The lift of a robot's mast is driven through one shaft. A gearbox turns it, and it pushes a rack upward.

All positions in mm along the axis, from the mounting plate's outer face, positive outward:
- Rack: module 3, 20°, 28 wide, from -56 to -28. Its pitch line is 30 from the axis.
- Two double-row ball bearings, 30 bore and 23.8 wide, at -16 to 7.8 and 34 to 57.8. The shaft must locate against the first one's inner ring, whose shoulder is 40 across.
- Gearbox: hollow output, 28 bore, from 58 to 140, for a parallel key 8 × 7 × 70 that sits 4 deep in the shaft.
- The toothed end goes in through a 76 hole in the plate.

The rack force is 6.7 kN rated and 13 kN at peak. At standstill, up to 5.2 kN is held for hours. One per robot, 60 a year.

The rack's pitch line gives 2 × 30 / 3 = 20 teeth, and a tip circle of 66 mm passes the 76 mm hole. The teeth are 30 mm wide, 1 mm past the rack on each side.

They overhang the first bearing's centre by 38 mm. At peak the tooth force of 13.8 kN bends the 30 mm seat there with 524 N m, or 198 MPa. With 390 N m of torque the combined stress is about 235 MPa. That calls for 42CrMo4, and for teeth in one piece with the shaft: a separate pinion would need another key at the most loaded place.

Behind the teeth the shaft is 37 mm, a shoulder for the bearing's inner ring. Then come the 30 mm seat for both bearings and the 28 mm end with its keyway. The blank is turned, the teeth are hobbed with 1.3 mm root fillets and induction hardened, and both seats are ground last, so that heat can't spoil them.

The corner between the 37 mm shoulder and the 30 mm seat has a 0.8 mm fillet, ground together with the seat. A wheel can't grind a sharp corner, and with 360 N m of bending there at peak, a fatigue crack would start in it. The bearing's inner ring has a 1 mm corner and still sits flat on the shoulder.

CAD program (build123d, mm):

```python
"""Lift pinion. Without its teeth it is the turned blank, with stock for grinding on both seats."""

import math
from build123d import *

def polar(r, angle):
    return r * math.cos(math.radians(angle)), r * math.sin(math.radians(angle))


BEARINGS = {"6007": (35, 62, 14), "6205": (25, 52, 15), "3206": (30, 62, 23.8), "6804": (20, 32, 7), "6808": (40, 52, 7)}
SEAT = 0.01
LEAD_IN = 0.5
BACKLASH = 0.2
MAST_Y = 148
LIFT_M = 3
LIFT_TEETH = 20
ROOT_R = 1.3
RACK_W = 28
RACK_Y = -112
LIFT_PLATE_T = 20
PILLOW_L = 58
PILLOW_LIP = 4
LIFT_SHAFT, LIFT_KEY, LIFT_KEY_H, LIFT_KEY_L, LIFT_KEYWAY = 28, 8, 7, 70, 4  # DIN 6885; 150 MPa on its flank at the drive's peak
ABOVE = (Align.CENTER, Align.CENTER, Align.MIN)
UP = (0, 0, 1)


def outline(points, radii=0, plane=Plane.XY):
    """A polygon; radii rounds all of its corners, or {index: radius} some."""
    with BuildSketch() as sketch:
        Polygon(*points, align=None)
        for index, r in (radii if isinstance(radii, dict) else dict.fromkeys(range(len(points)), radii)).items():
            if r:
                fillet(sketch.vertices().sort_by_distance((*points[index], 0))[0], r)
    face = sketch.face()
    return plane * (face if face.normal_at().Z > 0 else -face)


def turned(*points, lead=LEAD_IN, radii=None):
    """Half the section of a round piece from (diameter, z) points; square outside corners get their lead-in."""
    corners = [Vector(d / 2, z) for d, z in points]
    sense = sum(a.cross(b).Z for a, b in zip(corners, corners[1:] + corners[:1]))
    result, rounds = [], {}
    for k, here in enumerate(corners):
        back, ahead = corners[k - 1] - here, corners[(k + 1) % len(corners)] - here
        if radii and k in radii:
            rounds[len(result)] = radii[k]
        elif lead and here.X > 0 and abs(back.dot(ahead)) < 1e-6 and ahead.cross(back).Z * sense > 0 and min(back.length, ahead.length) > 2.5 * lead:
            result += [here + back.normalized() * lead, here + ahead.normalized() * lead]
            continue
        result.append(here)
    return outline([(p.X, p.Y) for p in result], rounds, Plane.XZ)


def stub(place, d, length, mode=Mode.ADD):
    with Locations(place):
        Cylinder(d / 2, length, align=ABOVE, mode=mode)


def involute(module, teeth, z=0, root=0):
    """A spur gear's outline, 20 degrees, with a tooth on +X; root rounds the corners at the teeth's feet."""
    pitch_r, pressure = module * teeth / 2, math.radians(20)
    base_r, tip_r, root_r = pitch_r * math.cos(pressure), pitch_r + module, pitch_r - 1.25 * module
    inv = lambda a: math.tan(a) - a
    half = lambda r: math.degrees((math.pi * module - BACKLASH) / 4 / pitch_r + inv(pressure) - inv(math.acos(min(base_r / r, 1))))
    low = max(base_r, root_r)
    edges = []
    for k in range(teeth):
        at = lambda r, side, n=k: (*polar(r, 360 * n / teeth + side * half(r)), z)
        for side in (-1, 1):
            edges.append(Edge.make_spline([at(low + (tip_r - low) * f, side) for f in (0, 0.1, 0.35, 0.65, 1)]))
            if root_r < low:
                edges.append(Edge.make_line(at(root_r, side), at(low, side)))
        edges.append(Edge.make_three_point_arc(at(tip_r, -1), at(tip_r, 0), at(tip_r, 1)))
        edges.append(Edge.make_three_point_arc(at(root_r, 1), (*polar(root_r, 360 * (k + 0.5) / teeth), z), at(root_r, -1, k + 1)))
    face = Face(Wire(edges))
    if root:
        face = face.fillet_2d(root, [v for v in face.vertices() if math.hypot(v.X, v.Y) < root_r + 0.01])
    return face if face.normal_at().Z > 0 else -face


def tip_d(module, teeth):
    return module * (teeth + 2)


FORE = (1, 0, 0)
LIFT_FACE = -MAST_Y - LIFT_PLATE_T
PINION_ZS = (LIFT_FACE - RACK_Y - 1, LIFT_FACE - RACK_Y + RACK_W + 1)
LIFT_BEARING_ZS = (PILLOW_LIP - LIFT_PLATE_T, PILLOW_L - BEARINGS["3206"][2] - 0.2)
LIFT_SHAFT_END, LIFT_SEAT_END, GRIND_STOCK = PILLOW_L + LIFT_KEY_L + 8, PILLOW_L - 0.2, 0.12
LIFT_SEAT_D, LIFT_END_D = BEARINGS["3206"][0] + SEAT, LIFT_SHAFT - 0.02
LIFT_SEAT_R = 0.8  # fillet between shoulder and seat, ground with the seat; it clears the 1 mm corner of the bearing's ring


def key_section(x, over=0):
    with BuildSketch(Plane((x, 0, LIFT_SHAFT_END - 4 - LIFT_KEY_L / 2), UP, FORE)) as sketch:
        SlotOverall(LIFT_KEY_L + over, LIFT_KEY + over)
    return sketch.sketch


teeth = True

over, (z0, z1) = 0 if teeth else 2 * GRIND_STOCK, PINION_ZS
seat, end = LIFT_SEAT_D + over, LIFT_END_D + over
with BuildPart() as shaft:
    if teeth:
        extrude(involute(LIFT_M, LIFT_TEETH, z0, ROOT_R), z1 - z0)
    else:
        stub(Pos(0, 0, z0), tip_d(LIFT_M, LIFT_TEETH), z1 - z0)
    revolve(turned((0, z0), (37, z0), (37, LIFT_BEARING_ZS[0]), (seat, LIFT_BEARING_ZS[0]), (seat, LIFT_SEAT_END), (end, LIFT_SEAT_END), (end, LIFT_SHAFT_END), (0, LIFT_SHAFT_END), radii={3: LIFT_SEAT_R}), Axis.Z)
    if teeth:
        extrude(key_section(LIFT_SHAFT / 2 - LIFT_KEYWAY), LIFT_KEY_H, mode=Mode.SUBTRACT)  # keyway DIN 6885

result = shaft.part
```
